Lower body plate of a six-legged walking robot. Datum: centre of its upper face, x forward, z up, mm.

- Hips swing about upright axes at (0, ±54), facing square out, and (±72.5, ±41), facing out at 45°. Each has a tongue 6 wide and 6 high on your face, 18.3 to 22.7 inboard of its axis. A level 2 × 14 screw crosses it at 20.5, z = 3. It pulls outward with 10 N, 33 N at stall. Stay 10 clear of each axis.
- Circuit board, 1.6 thick, underside at z = 1.2. Screws: (±60, ±16), (±26.7, 0). Locating holes, 2.2: (−20.8, 6), (19.2, −8). Plugs push down at (0, ±22).
- Solder pins need 2 under the board: 31 × 7.2 at (0, ±22), 4 × 3 at (−64.5, −0.3) and (−64.5, −11.3), 4 × 5 at (62.2, 8.5).
- Battery deck: underside z = 7.2, 2 mm screws at (±20.5, ±20.3), tips at z = 2.8.

Indoors. 20 a year.

The plate ties six hips together and carries the board and battery deck. It is PLA, printed flat on its underside, so everything that stands up grows from one 3 mm plate without support.

Each tongue sits between two lugs 3.9 mm wide, with 0.1 mm play a side. The lugs are 14 mm over their outer faces, so the 14 mm screw ends flush. It passes the first lug freely and cuts its thread in the far one. At 33 N the lugs bear 33 / (2 × 7.8) = 2.1 MPa.

Six bosses hold the board 1.2 mm up, and 0.8 mm recesses give its pins the rest of their 2 mm. Two pegs stand off the middle, so the board fits only one way round. Four small rests beside the headers take the push of the plugs.

The deck stands on four 4.2 mm pillars, where its screws get 4.4 mm of thread. Large windows lighten the plate between these points.

The part in CadQuery (millimetres):

```python
"""Bottom plate. Its upper face is z = 0."""

import cadquery as cq

CORNER_X, CORNER_Y, SIDE_Y = 72.5, 41, 54  # swing axes
FIT = 0.1
LEAD_IN = 0.4
M2 = 2
CLEAR_D = 2.2
PILOT_D = 1.7
TRAY_BOTTOM = -16
TRAY_TOP = -10
TRAY_TAIL = -18.3
LOCK_Z = -13
TONGUE_W = 6
TONGUE_END = -22.7
ROOT_SCREW_X = -20.5
PLATE_T = 3
PLATE_END = 66.3
NOTCH_X, NOTCH_Y, NOTCH = (-45, 0, 45), 20.5, (4, 5)
BOTTOM_EDGE_Y, ROOT_END, ROOT_BLEND = 27, -16, [(47.5, 27), (PLATE_END, 18)]
ROOT_W = 14
BOTTOM_MIDDLE = [(7, 19), (22, 0)]
BOTTOM_END = [(31.5, 0), (46, 19), (54, 19), (61, 12)]
BOTTOM_SIDE = [(17, 21.3), (37, 21.3), (37, 14.5), (27, 3), (17, 14.5)]
LOWER_DECK_Z = -8.8
PILLAR_X, PILLAR_Y, PILLAR_D = 20.5, 20.3, 4.2  # the pillars that carry the battery deck
BOARD_T = 1.6
BOSS_H = 1.2
BOSS_D = 4.6
BOARD_HOLES = [(-60, -16), (-60, 16), (-26.7, 0), (26.7, 0), (60, -16), (60, 16)]
BOARD_PEGS = [(-20.8, 6), (19.2, -8)]  # off the middle, so that the board goes in one way round
HEADER_Y = 22
HEADER_ROOM = (31, 7.2)
PIN_ROOM = 0.8
REST_X, REST_Y, REST_D = 12.5, 16.5, 2.4  # under the board, beside the headers
INLET_Y = -5.8
INLET_LUG_X, INLET_LUG_PITCH = -64.5, 11  # solder lugs of the XT30PW socket
SWITCH_SOCKET = (62.2, 8.5)  # JST PH
HIPS = [(-CORNER_X, -CORNER_Y, 225), (0, -SIDE_Y, 270), (CORNER_X, -CORNER_Y, 315), (CORNER_X, CORNER_Y, 45), (0, SIDE_Y, 90), (-CORNER_X, CORNER_Y, 135)]
HIP_PLACES = [cq.Location(cq.Vector(x, y, 0), cq.Vector(0, 0, 1), turn) for x, y, turn in HIPS]
CORNER_HIP, SIDE_HIP = HIP_PLACES[3], HIP_PLACES[4]
BOTH = (1, -1)
PILLARS = [(a * PILLAR_X, b * PILLAR_Y) for a in BOTH for b in BOTH]
ROOT_SIDES = (-1, -1, 1, -1, 1, 1)
UPWARD = (True, True, False)


def spot(place, x=0, y=0, z=0):
    """A point of a placed frame."""
    return (place * cq.Location(cq.Vector(x, y, z))).toTuple()[0]


def outline(points):
    """A polygon, as thick as the plate."""
    return cq.Workplane().polyline(points).close().extrude(-PLATE_T)


def flipped(points, x=1, y=1):
    return [(x * a, y * b) for a, b in points]


def from_half(half):
    return half + [(x, -y) for x, y in half[::-1] if y]


def from_quarter(quarter):
    return from_half(quarter) + flipped(from_half(quarter), -1, -1)


def cross_hole(place, x, z, d, y):
    """A hole along y of a placed frame, from its middle."""
    return cq.Workplane("XZ", origin=(x, 0, z)).circle(d / 2).extrude(-y).val().moved(place)


edge = [spot(SIDE_HIP, ROOT_END, -ROOT_W / 2)[:2], (ROOT_W / 2, BOTTOM_EDGE_Y), ROOT_BLEND[0],
        *[spot(CORNER_HIP, x, side * ROOT_W / 2)[:2] for x, side in ((TONGUE_END, 1), (ROOT_END, 1), (ROOT_END, -1))], ROOT_BLEND[1]]
plate = (
    outline(from_quarter(edge))
    .edges("|Z")
    .filter(lambda e: abs(abs(e.Center().y) - BOTTOM_EDGE_Y) < 0.01)
    .fillet(4)
    .cut(outline(from_quarter(BOTTOM_MIDDLE)))
)
for end in BOTH:
    plate = plate.cut(outline(from_half(flipped(BOTTOM_END, x=end))))
    for side in BOTH:
        plate = plate.cut(outline(flipped(BOTTOM_SIDE, end, side)))
notches = (
    cq.Workplane()
    .pushPoints([(x, side * NOTCH_Y) for x in NOTCH_X for side in BOTH])
    .rect(*NOTCH)
    .extrude(-PLATE_T)
)
# pillar feet
feet = (
    cq.Workplane()
    .pushPoints(PILLARS)
    .rect(PILLAR_D + 4, PILLAR_D + 1)
    .extrude(-PLATE_T)
    .edges("|Z")
    .fillet(2)
)
plate = plate.cut(notches).union(feet)

# Two lugs for the tongue of each hip: the root screw passes the first, and cuts its thread in the tongue and the second
lug_w, lug_l = (ROOT_W - TONGUE_W) / 2 - FIT, TRAY_TAIL - FIT - TONGUE_END
for hip in HIP_PLACES:
    plate = plate.union(
        cq.Workplane(cq.Plane(hip))
        .pushPoints([(TONGUE_END + lug_l / 2, side * (ROOT_W - lug_w) / 2) for side in BOTH])
        .box(lug_l, lug_w, TRAY_TOP - TRAY_BOTTOM, centered=UPWARD)
    )
plate = plate.faces(">Z").edges().chamfer(LEAD_IN)
for hip, side in zip(HIP_PLACES, ROOT_SIDES):
    plate = plate.cut(cross_hole(hip, ROOT_SCREW_X, LOCK_Z - TRAY_BOTTOM, CLEAR_D, side * ROOT_W / 2))
    plate = plate.cut(cross_hole(hip, ROOT_SCREW_X, LOCK_Z - TRAY_BOTTOM, PILOT_D, -side * ROOT_W / 2))

# Pillars; bosses, pegs and rests for the board, and room for its pins
for places, d, height in ((PILLARS, PILLAR_D, LOWER_DECK_Z - TRAY_BOTTOM), (BOARD_HOLES, BOSS_D, BOSS_H)):
    posts = cq.Workplane(origin=(0, 0, -PLATE_T)).pushPoints(places)
    plate = plate.union(posts.circle(d / 2).extrude(PLATE_T + height))
    plate = plate.cut(posts.circle(PILOT_D / 2).extrude(PLATE_T + height))
peg_top = BOSS_H + BOARD_T
peg = (
    cq.Workplane("XZ")
    .polyline([
        (0, 0), (BOSS_D / 2, 0), (BOSS_D / 2, BOSS_H), (M2 / 2, BOSS_H), (M2 / 2, peg_top),
        (M2 / 2 - LEAD_IN, peg_top + 2 * LEAD_IN), (0, peg_top + 2 * LEAD_IN),
    ])
    .close()
    .revolve(360, (0, 0, 0), (0, 1, 0))
)
for x, y in BOARD_PEGS:
    plate = plate.union(peg.translate((x, y, 0)))
plate = (
    plate
    .union(cq.Workplane().rarray(2 * REST_X, 2 * REST_Y, 2, 2).circle(REST_D / 2).extrude(BOSS_H))
    .cut(cq.Workplane().pushPoints([(0, side * HEADER_Y) for side in BOTH]).box(*HEADER_ROOM, 2 * PIN_ROOM))
    .cut(
        cq.Workplane()
        .pushPoints([(INLET_LUG_X, INLET_Y + side * INLET_LUG_PITCH / 2) for side in BOTH])
        .box(4, 3, 2 * PIN_ROOM)
    )
    .cut(cq.Workplane().pushPoints([SWITCH_SOCKET]).box(4, 5, 2 * PIN_ROOM))
)

result = plate
```
